Two openings in a pool robot each need a one-way closure, and one part should serve both. The first is the filter basket's inlet slot, 202 × 23 mm, which must open upward under suction and fall shut so that dirt stays in. The second is a row of four drain windows, 44 × 14 each and 194 overall, under the hull: suction shuts it, and water runs out when the robot is lifted. Both walls are 2.5 thick with three 3.6 mm holes in line at 80 pitch. From that line the slot runs from 6 to 29 mm, the windows from 5 to 19. Pressure differences are from a few hundred pascals up to 6 kPa, in chlorinated water. The yearly need is 200,000, fitted without tools or screws.

Silicone bends at very low pressure and keeps its shape in chlorinated water, so the sheet is its own hinge. I compression mould it in one piece with its fastenings.

The plate is 208 × 36 × 2 mm. With the plugs 5 mm from one long edge, it reaches 31 mm from their line. That overlaps the slot by 2 mm at the free edge and 3 mm at each end, and covers the drain windows with more to spare.

At 0.5 kPa the slot's area gives 0.0005 × 202 × 23 = 2.3 N, which should lift so thin a strip by 10 mm or more; this is to be tested.

Three plugs with 3.5 mm stems pass the wall. Their 4.8 mm heads taper to a 2 mm tip, and hold once they are through the 3.6 holes. Without tails they can't be pulled through by hand: the taper, 3 mm long, jams when the tip is 3 × (3.6 − 2) / (4.8 − 2) = 1.7 mm into the 2.5 mm wall, so nothing stands out to grip. So each tip has a tail 15 mm long, of which 15 − (2.5 − 1.7) = 14 mm then stands out. It is 2.5 mm thick, which passes the hole and leaves the 2 mm tip as the weakest place. At silicone's strength of about 8 N/mm² the tip breaks at 8 × π × 2² / 4 = 25 N. Drawing a wetted head through should take clearly less; a harder pull by hand then tears the tail off, as it must, since there is only 3.5 mm of room above the hull's floor. The same soft heads strip from the mould without slides. The tails follow through its 2 mm neck, where they are 2.5 / 2 = 1.25 times too thick, against 4.8 / 3.5 = 1.37 for the heads in the stems' bores; a 3 mm tail would be 1.5 times too thick, and it hangs on its weakest place. That the tails hold there, and until the heads are through the wall, is to be tested in a trial mould.

The model, in build123d:

```python
"""Flap, as it lies on the basket's wall; under the hull it is turned over.

The origin is the middle of the plate's underside. The line of holes is at y = -13, and the openings lie from there toward +y.
It hinges on three plugs that pass through the wall below it. They are drawn as moulded, with the tails that pull them through and are then torn off.
"""

import math
from build123d import *

WALL = 2.5
FLAP = (208, 36)
FLAP_PLUGS = (-80, 0, 80)
PLUG_Y = -13


def spot(axis, u, v, w):
    """The point (u, v) of a sketch that lies at w along the axis: x has (y, z), y has (x, z), z has (x, y)."""
    return Vector({"x": (w, u, v), "y": (u, w, v), "z": (u, v, w)}[axis])


def rounded(points, radii, close):
    """Straight runs through the points, with an arc at each corner that has a radius."""
    stops = []
    for k, (p, r) in enumerate(zip(points, radii)):
        if not r:
            stops.append((p, None, p))
            continue
        a, b = (points[k - 1] - p).normalized(), (points[(k + 1) % len(points)] - p).normalized()
        half = math.acos(a.dot(b)) / 2
        stops.append((p + a * (r / math.tan(half)), p + (a + b).normalized() * (r / math.sin(half) - r), p + b * (r / math.tan(half))))
    edges = []
    for k, (start, middle, end) in enumerate(stops):
        if middle is not None:
            edges.append(Edge.make_three_point_arc(start, middle, end))
        if (close or k + 1 < len(stops)) and (stops[(k + 1) % len(stops)][0] - end).length > 1e-6:
            edges.append(Edge.make_line(end, stops[(k + 1) % len(stops)][0]))
    return Wire(edges)


def outline(axis, corners, w, grow=0):
    """A closed sketch through corners (u, v[, radius]), offset outward by grow."""
    flat = [Vector(*c[:2]) for c in corners]
    hand = math.copysign(1, sum(a.cross(b).Z for a, b in zip(flat, flat[1:] + flat[:1])))
    points, radii = [], []
    for k, corner in enumerate(corners):
        a, b = (flat[k] - flat[k - 1]).normalized(), (flat[(k + 1) % len(flat)] - flat[k]).normalized()
        p = flat[k] + (a + b).cross(Vector(0, 0, hand)) * (grow / (1 + a.dot(b)))
        points.append(spot(axis, p.X, p.Y, w))
        radii.append(max(corner[2] + grow * math.copysign(1, a.cross(b).Z * hand), 0.3) if len(corner) > 2 and corner[2] else 0)
    return rounded(points, radii, True)


def rect(w, h, r=0, at=(0, 0)):
    return [(at[0] + u * w / 2, at[1] + v * h / 2, r) for u, v in ((-1, -1), (1, -1), (1, 1), (-1, 1))]


def lean(length, degrees):
    return abs(length) * math.tan(math.radians(degrees))


def pad(axis, corners, start, end, draft=0, grow=0):
    """The sketch extruded from start to end; it narrows on the way by the draft, or widens if that is negative."""
    if not draft:
        return Solid.extrude(Face(outline(axis, corners, start, grow)), spot(axis, 0, 0, end - start))
    return Solid.make_loft([outline(axis, corners, start, grow), outline(axis, corners, end, grow - lean(end - start, draft))], True)


def turned(profile):
    """The sketch (r, z[, radius]) revolved about z."""
    return Solid.revolve(Face(outline("y", profile, 0)), 360, Axis.Z)


with BuildPart() as flap:
    add(pad("z", rect(*FLAP, 3), 0, 2))  # the plate; its face at z = 0 closes the openings
    add([Pos(x, PLUG_Y) * turned([(0, 0), (1.75, 0), (1.75, -WALL), (2.4, -WALL), (1, -WALL - 3), (1.25, -WALL - 4), (1.25, -WALL - 18), (0, -WALL - 18)]) for x in FLAP_PLUGS])  # plugs; each tail tears off at the head's 2 mm tip

result = flap.part
```
